At its elbow, a rockbreaker's boom splits into two prongs that hold the dipper's pin. Each prong's outer plate continues a 9.53 mm box wall whose outer face lies 140 mm from the centre plane. That wall begins 706 mm from the pin, 240 mm high, and the butt weld needs a 6 mm root gap. A 6.35 mm backing bar lies inside the wall, bridges the gap and butts against the plate's end. From 330 mm behind the pin, 12.7 mm covers are welded along the plate's upper and lower edges.

At the pin a 25.4 mm doubler must fit on the plate's inner face, reaching 430 mm back, and still clear the dipper's flanges, 118 mm from the centre plane, and the ends of its 107.95 mm hub, 125 mm from it. The pin's collar is 95.25 mm across. The elbow carries up to 296 kN, half on each side. With two to a boom, 60 are made a year.

If the wall ran on straight, a 25.4 mm doubler inside it would reach 105 mm from the centre and foul the dipper. So the plate steps outward by 32 mm. The doubler's inner face then lies 172 − 15.9 − 25.4 = 130.7 mm out, almost 13 mm clear of the flanges and 5.7 mm clear of the hub.

The step lies between 450 and 580 mm from the pin, behind the doubler's end, so the doubler sits on flat plate. It slopes by about 14°, with 48 mm inside radii that a press brake folds in 15.88 mm S355. The covers span the whole step, and tie the two prongs together against the sideways thrust of its bends.

The end is rounded to 74 mm about the pin. Beside the 95.65 mm hole 52 mm of height remains; with the doubler that is 2,160 mm², or 68 MPa under 148 kN. The plate alone would see 178. The hole is bored after folding, which would otherwise shift it. At the root the edge is bevelled at 45° by 8.5 mm, down to a 1 mm land level with the thinner wall.

CAD program (CadQuery, mm):

```python
"""Fork plate. Its root is bevelled 1 mm less deep than the box wall is thick, which leaves the weld's land; the backing bar butts against the rest."""

import math
import cadquery as cq

T10 = 9.53
T16 = 15.88
BOSS_GAP = 0.2  # play a side of a boss, which is cold-drawn tube, in its bored hole
WELD_LAND = 1
LARGE_COLLAR = 95.25
BOOM_CHORD = 4360
BOOM_END_R, BOOM_HALF, BOOM_FLANGE = 74, 140, 300
CROWN_OUT = (2205, 1665)
THROAT = (1985, 1215)
FORK_ROOT = 700
FORK_JOG = 450
FORK_JOG_LENGTH = 130
FORK_STEP = 32
FORK_BEND = 48


def heading(p, q):
    return math.degrees(math.atan2(q[1] - p[1], q[0] - p[0]))


def tangent(a, b, ra=0, rb=0):
    """The heading of the straight from corner or circle a to b."""
    return heading(a, b) + math.degrees(math.asin((ra - rb) / math.dist(a, b)))


TIP_END = (BOOM_CHORD, 0)
OUT_BOTTOM = tangent(THROAT, TIP_END, rb=BOOM_END_R)
OUT_TOP = tangent(TIP_END, CROWN_OUT, ra=BOOM_END_R)
OUT_TAPER = (OUT_BOTTOM + 180 - OUT_TOP) / 2


def half_depth(along, taper):
    return BOOM_END_R / math.cos(math.radians(taper)) + along * math.tan(math.radians(taper))


# upper face of the bent plate, with sharp corners; both ends run past the side wall's outline
FORK_PLAN = [
    (-BOOM_END_R - 10, BOOM_HALF + FORK_STEP),
    (FORK_JOG, BOOM_HALF + FORK_STEP),
    (FORK_JOG + FORK_JOG_LENGTH, BOOM_HALF),
    (FORK_ROOT + 10, BOOM_HALF),
]


def boss_hole(boss):
    """Radius of the hole that a collar or hub is welded into. It is cut under size and bored; plates that share a boss are slid on it before they are welded."""
    return boss / 2 + BOSS_GAP


def tapered_end(length, taper):
    """A side wall from its pin, along the axis of its taper."""
    x = -BOOM_END_R * math.sin(math.radians(taper))
    y = BOOM_END_R * math.cos(math.radians(taper))
    return (
        cq.Workplane("XY")
        .moveTo(length, -half_depth(length, taper))
        .lineTo(length, half_depth(length, taper))
        .lineTo(x, y)
        .threePointArc((-BOOM_END_R, 0), (x, -y))
        .close()
    )


def corner(p):
    """Selects the bend edge across the plate at a point of its plan."""
    return cq.selectors.NearestToPointSelector((p[0], 0, p[1]))


# lower face, parallel to the upper one
shift = T16 * math.tan(math.atan2(FORK_STEP, FORK_JOG_LENGTH) / 2)
under = [(x - shift, z - T16) for x, z in FORK_PLAN]

bent = (
    cq.Workplane("XZ")
    .polyline(FORK_PLAN + under[::-1])
    .close()
    .extrude(BOOM_FLANGE, both=True)
    .edges(corner(FORK_PLAN[1]) + corner(under[2]))
    .fillet(FORK_BEND + T16)
    .edges(corner(under[1]) + corner(FORK_PLAN[2]))
    .fillet(FORK_BEND)
)

result = (
    tapered_end(FORK_ROOT, OUT_TAPER)
    .moveTo(0, 0)
    .circle(boss_hole(LARGE_COLLAR))
    .extrude(BOOM_FLANGE)
    .intersect(bent)
    .faces(">X")
    .edges(">Z")
    .chamfer(T10 - WELD_LAND)
)
```
